Someone winds a spring motor by hand, and this part must keep it from unwinding between strokes. From the ratchet's centre (18 teeth, 13 tip radius, 11 root, 3 thick, steep faces radial), the pivot is a 5.94 shoulder, 3.4 long, at 15 back and 18 up; a blade spring's round nose presses forward on the part 14 below the pivot, and the loaded tooth pushes straight up at the height of the ratchet's centre. The spring holds 1.3 N m, it is wound ten times a day at 108 teeth a winding, and 60 sets are built a year.

The tooth pushes with 1300 / 12 = 108 N. I hang a short strut from the pivot and let its flat end stand on the tooth's steep face.

The force passes about 3 mm in front of the pivot, so it draws the nose into the teeth. The blade spring only has to bring it there. The nose reaches in to a radius of 11.2, just clear of the root, and bears on 1.8 × 3 mm, or 20 MPa.

The arm's narrowest part is 3.9 wide. Bending and compression there stay under 60 MPa even with the full 3.5 mm offset.

Constant clicking wears the edge, so I laser cut it from 3 mm C45 and harden it. That thickness matches the ratchet and leaves 0.4 end play on the shoulder. The 6.2 hole lets it swing freely in a boss 11 across.

CAD program (build123d, mm):

```python
"""Click. Stands on the steep face of a tooth; the spring's pull presses it against its pin.

The origin is the pivot, with x toward the back and y up; the ratchet's centre (BARREL_AT) lies at (-15, -18) from it.
"""

import math
from collections import namedtuple
from build123d import *

def polar(r, angle, about=(0, 0)):
    return (about[0] + r * math.cos(math.radians(angle)), about[1] + r * math.sin(math.radians(angle)))


Gear = namedtuple("Gear", "module teeth shift z0 z1")
BARREL_GEAR, CAM_PINION_GEAR = Gear(0.8, 90, -0.2, 26, 31), Gear(0.8, 15, 0.2, 8, 15)


def centres(wheel, pinion):
    return wheel.module * (wheel.teeth + pinion.teeth) / 2


CAM_AT = (-10, 72)
TO_BARREL = 134
BARREL_AT = polar(centres(BARREL_GEAR, CAM_PINION_GEAR), TO_BARREL, CAM_AT)
RATCHET_ROOT = 11
RATCHET_T = 3
CLICK_AT = (BARREL_AT[0] + 15, BARREL_AT[1] + 18)


def course(points, radii, closed=False):
    """Lines through the points, with the corners rounded."""
    points, bends = [Vector(*p) for p in points], []
    for k, (p, r) in enumerate(zip(points, radii)):
        if not r:
            bends.append((p, None, p))
            continue
        a, b = (points[k - 1] - p).normalized(), (points[(k + 1) % len(points)] - p).normalized()
        half = math.acos(a.dot(b)) / 2
        bends.append((p + a * (r / math.tan(half)), p + (a + b).normalized() * (r / math.sin(half) - r), p + b * (r / math.tan(half))))
    edges = []
    for k, (start, middle, end) in enumerate(bends):
        if middle is not None:
            edges.append(Edge.make_three_point_arc(start, middle, end))
        following = bends[(k + 1) % len(bends)][0]
        if (closed or k + 1 < len(bends)) and (following - end).length > 1e-6:
            edges.append(Edge.make_line(end, following))
    return Wire(edges)


def upward(wire):
    face = Face(wire)
    return face if face.normal_at().Z > 0 else -face


def outline(points):
    """A sketch from corners (x, y) or (x, y, radius)."""
    return upward(course([p[:2] for p in points], [p[2] if len(p) > 2 else 0 for p in points], closed=True))


def disc(r, at=(0, 0)):
    return Face(Wire.make_circle(r, Plane((*at, 0))))


def bore(d, at, along=(0, 0, 1), depth=None):
    """A hole from a point, or right through both ways."""
    start = Vector(*at) - Vector(*along) * (0 if depth else 200)
    add(Solid.make_cylinder(d / 2, depth or 400, Plane(start, z_dir=along)), mode=Mode.SUBTRACT)


x, y = BARREL_AT[0] - CLICK_AT[0], BARREL_AT[1] - CLICK_AT[1] + 0.3
with BuildPart() as piece:
    extrude(outline([(x + RATCHET_ROOT + 0.2, y), (x + 14, y), (x + 17.5, y + 2, 1), (x + 17.5, y + 9), (4, 0), (-3, 0),
                     (x + 13.6, y + 9), (x + 13.2, y + 4)]), RATCHET_T)
    extrude(disc(5.5), RATCHET_T)
    bore(6.2, (0, 0))

result = piece.part
```
